- Fills a triangle of three magnetic rods on a toy rover; the child lays the rods against it.
- Datum: the panel's middle, in the plane of the rods' axes.
- Rods: axes 20.4 mm from the middle, on three equal sides. Their heads are 7.2 mm across and lie 23.3 to 29.8 mm from each rod's middle; between them runs a hexagonal shank of 6.1 mm across flats.
- Balls of 12.7 mm sit where the axes meet, 70.7 mm apart.
- Rod length and panel size may each vary by ±0.2 mm.
- The panel must stay in when the triangle is tilted or turned over, with nothing but the rods to hold it.
- The back should also be able to take a 1.0 mm sheet behind a window.
- Load: a finger's push. Indoor play.
- 60,000 a year.

Only the rods can hold this panel, so its edges are hollow. Each edge stands 3.15 mm from the rod's axis, while the head has a radius of 3.6 mm. The head thus sits 0.45 mm inside the edge and the panel cannot drop out either way. Play of 0.15 mm round the head takes up the scatter in rods and panels.

It is injection moulded in PP, with a slide for each hollow edge. The shape is a tray 4.8 mm thick, with a 1.2 mm face and drafted walls, so it stays light and cools evenly.

The corners are cut off 9.2 mm from the balls' centres, 2.8 mm clear of their surface. The three-sided window has a collar behind it. With a hook on each side, the collar leaves 1.1 mm for a 1.0 mm sheet. A slot through the face above each hook lets the mould form it without another slide.

CAD program (CadQuery, mm):

```python
"""Triangle panel, face toward +z. Sizes in braces go by the number of sides; those for 4 serve a square panel and are idle here."""

from math import atan2, cos, hypot, pi, radians, sin, tan
import cadquery as cq

BALL_D = 12.7
ROD_L = 58  # from ball to ball
PITCH = ROD_L + BALL_D
HALF = PITCH / 2
DRAFT = 1
FINE_DRAFT = 0.6
HEAD_D = 7.2
PANEL_TOP, PANEL_WALL = {3: 2.4, 4: 2.7}, 1.2  # the face, above the rods' axes
PANEL_EDGE, PANEL_BEVEL = {3: 3.15, 4: 3.1}, (1.2, 0.2)  # the face's edge stands so far from the rod's axis
PANEL_PLAY = {3: 0.15, 4: 0.3}  # round a rod's heads in the hollow edge: enough for rods of 58 +-0.2 and panels of +-0.2
PANEL_BACK, PANEL_LIP = {3: 2.4, 4: 4.1}, {3: 3.15, 4: 1.2}  # the back lip, below and beside the rod's axis
MOUTH_AT = -2.4  # the height where a hook's slope starts
PANEL_RIM = 5  # from the rod's axis to the inside of the rim
TRIANGLE_WINDOW = 8.4
WINDOW_ROUND = 2.5
TRIANGLE_CORNER = 9.2
ROOM_ROUND, ROOT_ROUND = {3: 0.8, 4: 4}, 0.4  # inside the rim's corners, by the number of sides, and at the roots of walls
SLOT_L, SLOT_W = 6, 1.5
HOOK_L, HOOK_REACH, HOOK_LAND, HOOK_PLAY = 5, 1.05, 0.5, 0.1  # holds a sheet under the window's collar
LEG_SHEET = 1  # thickness of the sheet behind the window


def panel_reach(sides):
    """From a panel's middle to the axis of each rod round it."""
    return HALF / tan(radians(180 / sides))


def panel_shape(sides, reach, corner=None, radius=0):
    """A regular shape with one corner toward +y; its corners are cut off at `corner` from the middle, or rounded."""
    half = pi / sides
    if corner:
        width = (reach - corner * cos(half)) / sin(half)
        tip, swing = hypot(corner, width), atan2(width, corner)
        turns = (-swing, swing)
    else:
        tip, turns = reach / cos(half), (0,)
    angles = [pi / 2 + 2 * half * k + turn for k in range(sides) for turn in turns]
    points = [(tip * cos(a), tip * sin(a)) for a in angles]
    shape = cq.Sketch().polygon(points + points[:1])
    if radius:
        shape = shape.vertices().fillet(radius).reset()
    return shape


def panel_loft(lower, upper, bottom, height):
    """A straight-walled solid from one shape up to another."""
    return (
        cq.Workplane("XY", origin=(0, 0, bottom))
        .placeSketch(lower, upper.moved(cq.Location((0, 0, height))))
        .loft(ruled=True)
    )


sides = 3
window = TRIANGLE_WINDOW
corner = TRIANGLE_CORNER

reach, top, back = panel_reach(sides), PANEL_TOP[sides], PANEL_BACK[sides]
blunt, rim, brow = hypot(reach, HALF) - corner, reach - PANEL_RIM, top - PANEL_BEVEL[1]
ceiling = top - PANEL_WALL
shelf = -LEG_SHEET - HOOK_PLAY

# outer body, narrower toward the back
lean = (brow + back) * tan(radians(FINE_DRAFT))
outline = panel_shape(sides, reach - PANEL_LIP[sides], blunt)
outline_back = panel_shape(sides, reach - PANEL_LIP[sides] - lean, blunt - lean)
tray = panel_loft(outline_back, outline, -back, brow + back)

# bevelled face
border = panel_shape(sides, reach - PANEL_EDGE[sides], blunt)
face = panel_shape(sides, reach - PANEL_EDGE[sides] - PANEL_BEVEL[0], blunt - PANEL_BEVEL[0])
tray = tray.union(panel_loft(border, face, brow, top - brow))

# room behind the face
room = panel_shape(sides, rim, radius=ROOM_ROUND[sides])
tray = tray.cut(
    cq.Workplane("XY", origin=(0, 0, -back)).placeSketch(room).extrude(back + ceiling, taper=DRAFT)
)

# collar round the window
lean = ceiling * tan(radians(DRAFT))
collar = panel_shape(sides, window + PANEL_WALL, radius=WINDOW_ROUND + PANEL_WALL)
collar_top = panel_shape(sides, window + PANEL_WALL + lean, radius=WINDOW_ROUND + PANEL_WALL + lean)
tray = tray.union(panel_loft(collar, collar_top, 0, ceiling))
tray = tray.edges().filter(lambda e: abs(e.Center().z - ceiling) < 0.01).fillet(ROOT_ROUND)

# window
lean = top * tan(radians(DRAFT))
opening = panel_shape(sides, window, radius=WINDOW_ROUND)
opening_top = panel_shape(sides, window + lean, radius=WINDOW_ROUND + lean)
tray = tray.cut(panel_loft(opening, opening_top, 0, top))

# hollow edge, hook and slot of the side toward -y
hollow = (
    cq.Workplane("YZ")
    .center(-reach, 0)
    .circle(HEAD_D / 2 + PANEL_PLAY[sides])
    .extrude(HALF, both=True)
)
hook = (
    cq.Workplane("YZ")
    .polyline([
        (-rim, MOUTH_AT),
        (HOOK_REACH - rim, shelf - HOOK_LAND),
        (HOOK_REACH - rim, shelf),
        (-rim, shelf),
    ])
    .close()
    .extrude(HOOK_L / 2, both=True)
)
lean = (top + back) * tan(radians(DRAFT))
slot = (
    cq.Workplane("XY", origin=(0, SLOT_W / 2 - rim, shelf))
    .rect(SLOT_L, SLOT_W)
    .workplane(offset=top + back)
    .rect(SLOT_L + 2 * lean, SLOT_W + 2 * lean)
    .loft(ruled=True)
)

for k in range(sides):
    turn = (0, 0, 0), (0, 0, 1), 360 * k / sides + 180 / sides - 180
    tray = tray.cut(hollow.rotate(*turn)).union(hook.rotate(*turn)).cut(slot.rotate(*turn))

result = tray
```
